Six of these a year close the back of a rover's box, 456 mm wide, and carry its main switch and charging socket. Datum: middle of the outer face, seen from outside.

- Deck and floor rest on frame faces 118 mm apart.
- Corner brackets: eight M5 screws from outside, at 166 and 216 mm to each side, 45 mm above and below centre.
- Side members fill the outer 76 mm at each end, top and bottom, just inside the wall.
- Deck: M4 screws 33 mm in from the outer face, 68 and 103 mm to each side. Floor: the same depth, at 103 mm only. No access to nuts once shut.
- Switch with M19 thread, 105 mm left of centre; socket with M8 thread, 135 mm left; both at mid-height.
- Hands touch the outer edges. Dust must be kept out.

The wall needs a flat face for the brackets and switches, and ledges for deck and floor. A single 2 mm sheet of aluminium 5052-H32, laser-cut and bent, gives both.

The two flanges are 300 mm long, so they drop between the side members with 2 mm at each end. They are 41 mm deep, which leaves 8 mm beyond the screw line for the clinch nuts, in 5.4 mm holes.

Beside the flanges the face runs on as flat ears to the full 456 mm. A relief 2 mm wide at each end of a bend frees the flange from the ear; it is filled with sealant later. The ears are 116 mm high, 1 mm short of deck and floor at each edge, so a cut edge can't hold either off its flange. Their outer edges are broken 0.3 mm for the hands.

Bracket holes are 5.5 mm, the switch's 19.2 and the socket's 8.2. The sheet is anodised.

CAD program (build123d, mm):

```python
"""Rear wall."""

import math
from build123d import *

CLEAR = {3: 3.4, 4: 4.5, 5: 5.5}  # clearance holes
CLINCH = {4: (5.4, 7.9), 5: (6.4, 8.7)}  # shank and body of self-clinching nuts
BOX_W, BOX_L, FRAME_H = 456, 706, 118
SHEET = 2
BEND_R = 2
KNUCKLE = BEND_R + SHEET  # outside radius of a bend
SIDE_FLANGE = 76
RELIEF = 2
RELIEF_H = KNUCKLE + 1
FLANGE_SPAN = BOX_W - 2 * SIDE_FLANGE - 2 * RELIEF  # flanges that lie between the side channels
WALL_EAR_H, WALL_FLANGE, WALL_CORNER = 116, 41, 1
WALL_EAR_Y = FLANGE_SPAN / 2 + RELIEF  # where an ear begins
SCREW_ROWS, SCREW_PITCH, WALL_SCREW_Z = (166, 216), 80, 45
END_ROW = 4 * SCREW_PITCH
EDGE_SCREW_X, THUMB_X, CROSS_ROW = 103, 68, 108
EDGE_BREAK = 0.3  # on the box's cut edges that a hand meets
CROSS_Y = 120
MAIN_SWITCH_X, SWITCH_HOLE, JACK_X, JACK_HOLE = 105, 19.2, 135, 8.2  # in the rear wall


def toward(angle):
    return Vector(math.cos(math.radians(angle)), math.sin(math.radians(angle)))


def walk(at, heading, path, t):
    """Places and headings along a strip's middle. A path holds straights (a length) and bends (inside radius, angle; left is positive)."""
    stations = [(Vector(at), heading)]
    for step in path:
        at, heading = stations[-1]
        if isinstance(step, tuple):
            r, angle = math.copysign(step[0] + t / 2, step[1]), step[1]
            stations.append((at + (toward(heading + 90) - toward(heading + angle + 90)) * r, heading + angle))
        else:
            stations.append((at + toward(heading) * step, heading))
    return stations


def strip(plane, at, heading, path, t):
    """The section of a bent strip."""
    stations = walk(at, heading, path, t)
    with BuildSketch(plane) as section:
        with BuildLine():
            left, right = ([p + toward(h + 90) * side * t / 2 for p, h in stations] for side in (1, -1))
            for side in (left, right):
                for step, a, b, (_, h) in zip(path, side, side[1:], stations):
                    TangentArc(a, b, tangent=toward(h)) if isinstance(step, tuple) else Line(a, b)
            Line(left[0], right[0])
            Line(left[-1], right[-1])
        make_face()
    return section.sketch


def channel_path(height, flange):
    return [flange - KNUCKLE, (BEND_R, -90), height - 2 * KNUCKLE, (BEND_R, -90), flange - KNUCKLE]


def channel(height, flange, plane=Plane.XZ):
    """A C section: the web's outer face at x = 0, the flanges toward -x."""
    return strip(plane, (-flange, (height - SHEET) / 2), 0, channel_path(height, flange), SHEET)


def circles(plane, holes):
    """A sketch of holes (x, y, diameter)."""
    with BuildSketch(plane) as sketch:
        for x, y, d in holes:
            with Locations((x, y)):
                Circle(d / 2)
    return sketch.sketch


def both(values):
    return [s * v for s in (-1, 1) for v in values]


NUT4 = CLINCH[4][0]
WALL_FLANGE_HOLES, CROSS_FLANGE_HOLES = ([[(x, y, NUT4) for y in both(row)] for row in ([EDGE_SCREW_X, THUMB_X], [EDGE_SCREW_X])] for x in (END_ROW - BOX_L / 2, CROSS_ROW - CROSS_Y))
WALL_HOLES = [(y, z, CLEAR[5]) for y in both(SCREW_ROWS) for z in both([WALL_SCREW_Z])]
REAR_WALL_HOLES = [*WALL_HOLES, (-MAIN_SWITCH_X, 0, SWITCH_HOLE), (-JACK_X, 0, JACK_HOLE)]


def wall_face(plane):
    """An end wall's flat face: full height at the ears, relieved beside the flanges."""
    with BuildSketch(plane) as face:
        RectangleRounded(BOX_W, WALL_EAR_H, WALL_CORNER)
        Rectangle(2 * WALL_EAR_Y, FRAME_H, mode=Mode.SUBTRACT)
        Rectangle(2 * WALL_EAR_Y, FRAME_H - 2 * RELIEF_H)
    return face.sketch


holes = REAR_WALL_HOLES

with BuildPart() as wall:
    extrude(channel(FRAME_H, WALL_FLANGE), FLANGE_SPAN / 2, both=True)
    extrude(wall_face(Plane.YZ), -SHEET)
    chamfer([e for e in edges().group_by(Axis.X)[-1] if abs(e.center().Y) > WALL_EAR_Y + RELIEF], EDGE_BREAK)
    extrude(circles(Plane.YZ, holes), -SHEET, mode=Mode.SUBTRACT)
    for flange, way in zip(WALL_FLANGE_HOLES, (1, -1)):
        extrude(circles(Plane.XY, flange), way * FRAME_H, mode=Mode.SUBTRACT)

result = wall.part
```
